I need a flexible finger for an air gripper. It holds no air: it should curl round whatever pushes on its inner face. Datum: centre of the root's underside, y toward the tip, x away from the part being gripped.

The root sits between two plates 18 mm apart that cover it up to y = 12. M3 screws cross it at (±8.7, 7.2), inside spacers 4.5 mm in diameter and 18 mm long. The spacers should stay in the finger when it is taken out. A stretchy pad is pulled over the tip and hooks behind the inner face. It needs openings there at least 4 mm long, every 10 mm from y = 15 to y = 69.

The finger presses with about 7 N at y = 54, and up to 13 N at high air pressure, or twice that if only two fingers touch the part. Closed empty, its tip is pushed back 11 mm. Length is limited to 95 mm. We use 2,000 a year, with money for a simple mould without slides.

A triangular frame curls toward a load when its two long beams can slide past each other. So the finger is a wedge 83 mm long, 30.5 mm deep at the root and 4.2 mm at the tip, with 1.5 mm beams and cross ribs every 10 mm. The ribs thin to 1.1 mm necks where they meet the beams and act as hinges. The longer ones are 2.2 mm thick in the middle, so they keep the beams apart.

TPU takes the repeated bending and tears less easily than silicone. At 2,000 a year moulding pays. Every opening runs straight across the width, so the mould parts in the middle plane without slides, with 0.5° of draft each way. The dots on the root's inner face stand only 0.2 mm proud, so they spring out of it.

The width falls from 18 mm to 11.8 mm at the tip, which lets the fingers close further before they touch. The spacers press into 4.3 mm holes and take the screws' clamping, which would otherwise squash the root. Windows and small holes in the root keep its walls even, so it doesn't sink on cooling.

CAD program (build123d, mm):

```python
"""Finger. y = 0 is the underside at its front and back ends; its thicker middle stands 0.55 mm lower."""

from functools import cache
from math import cos, radians, sin, tan
from build123d import *

CLEAR = {3: 3.2, 4: 4.5, 5: 5.5, 6: 6.6}
ROOT_SEAT_D = 4.3
FINGER_L, FINGER_DEPTH, FINGER_W = 83, 30.5, 18
WEDGE_ANGLE, NARROW_ANGLE, DRAFT = 9, 2.5, 0.5
BEAM_T, ROOT_H, TIP_T = 1.5, 12, 2.5
RIB_PITCH, RIB_COUNT, RIB_T = 10, 5, 2.2
NECK_T, NECK_L, NECK_RAMP, NECK_R = 1.1, 4, 0.7, 0.4
ROOT_HOLE_H, ROOT_HOLE_PITCH = 7.2, 5.8
SOLE_T, CORE_H, CORE_W, CORE_PITCH = 1.8, 2.8, 7.5, 9  # windows that keep the root's walls even
CORE_PIN_D, CORE_PIN_H, CORE_PIN_PITCH = 1.8, 10.3, 5.7  # and holes that do the same above the screws
DOT_PITCH, DOT_ROWS, DOT_FROM, DOT_R, DOT_H = 2.8, 5, 3, 0.7, 0.2
ROOT_HOLES = [((k - 1.5) * ROOT_HOLE_PITCH, ROOT_HOLE_H) for k in range(4)]
RIB_HEIGHTS = [ROOT_H + k * RIB_PITCH for k in range(RIB_COUNT + 2)]  # with the root's top and the tip's floor


def half_depth(y):
    """From the finger's middle to the outside of a beam."""
    return FINGER_DEPTH / 2 - y * tan(radians(WEDGE_ANGLE))


def half_width(y):
    """From the finger's middle to its side, above the root."""
    return FINGER_W / 2 - (y - ROOT_H) * tan(radians(NARROW_ANGLE))


def wedge(y0, y1, more=0.0):
    """Corners of the finger's outline between two heights, grown by more on each side."""
    a, b = half_depth(y0) + more, half_depth(y1) + more
    return (-a, y0), (a, y0), (b, y1), (-b, y1)


@cache
def narrowing(more=0.0):
    """The finger's width along its length, grown by more on each side."""
    root, tip = half_width(-ROOT_H) + more, half_width(2 * FINGER_L) + more
    with BuildPart() as taper:
        with BuildSketch(Plane.YZ):
            Polygon((-ROOT_H, -root), (2 * FINGER_L, -tip), (2 * FINGER_L, tip), (-ROOT_H, root), align=None)
        extrude(amount=FINGER_DEPTH, both=True)
    return taper.part


def rib_middles(*heights):
    """A rib is stiff in its middle and hinges on a neck at each beam; the shortest are all neck."""
    with BuildSketch() as middles:
        for y in heights:
            reach = half_depth(y) - BEAM_T - NECK_L
            if reach > NECK_RAMP:
                half = [(reach, y - NECK_T / 2), (reach, y + NECK_T / 2), (reach - NECK_RAMP, y + RIB_T / 2), (NECK_RAMP - reach, y + RIB_T / 2)]
                Polygon(*half, *[(-u, 2 * y - v) for u, v in half], align=None)
    return middles.sketch


def finger_windows():
    """The cells between the ribs, and the holes of the root."""
    with BuildSketch() as windows:
        Polygon(*wedge(ROOT_H, FINGER_L - TIP_T, -BEAM_T), align=None)
        with Locations(*[(0, y) for y in RIB_HEIGHTS]):
            Rectangle(FINGER_DEPTH, NECK_T, mode=Mode.SUBTRACT)
        fillet(windows.vertices(), NECK_R)
        add(rib_middles(*RIB_HEIGHTS), mode=Mode.SUBTRACT)
        with Locations((0, SOLE_T + CORE_H / 2)), GridLocations(CORE_PITCH, 0, 3, 1):
            RectangleRounded(CORE_W, CORE_H, NECK_R)
        with Locations(*ROOT_HOLES[::3]):
            Circle(ROOT_SEAT_D / 2 + BEAM_T, mode=Mode.SUBTRACT)
        with Locations((0, CORE_PIN_H)), GridLocations(CORE_PIN_PITCH, 0, 5, 1):
            Circle(CORE_PIN_D / 2)
        with Locations(*ROOT_HOLES[1:3]):
            Circle(CLEAR[3] / 2)
        with Locations(*ROOT_HOLES[::3]):
            Circle(ROOT_SEAT_D / 2)
    return windows.sketch


def grip_face(proud, y):
    """The plane of the gripping beam's face, or one that stands proud of it, with its origin at height y."""
    a = radians(WEDGE_ANGLE)
    return Plane((-half_depth(y) - proud, y, 0), x_dir=(0, 0, 1), z_dir=(-cos(a), sin(a), 0))


@cache
def make_finger():
    with BuildPart() as finger:
        with BuildSketch() as frame:
            Polygon(*wedge(0, FINGER_L), align=None)
            fillet(frame.vertices(), NECK_R)
            add(rib_middles(NECK_T / 2))  # the sole is thicker in its middle too
            add(finger_windows(), mode=Mode.SUBTRACT)
        extrude(amount=FINGER_W / 2)
        draft(finger.faces().filter_by(Plane.XY, reverse=True), Plane.XY, DRAFT)
        mirror(about=Plane.XY)
        add(narrowing(), mode=Mode.INTERSECT)
        with Locations(grip_face(0, DOT_FROM + (DOT_ROWS - 1) * DOT_PITCH / 2).offset(DOT_H - DOT_R)):
            with GridLocations(DOT_PITCH, DOT_PITCH, DOT_ROWS, DOT_ROWS):
                Sphere(DOT_R)
    return finger.part


result = make_finger()
```
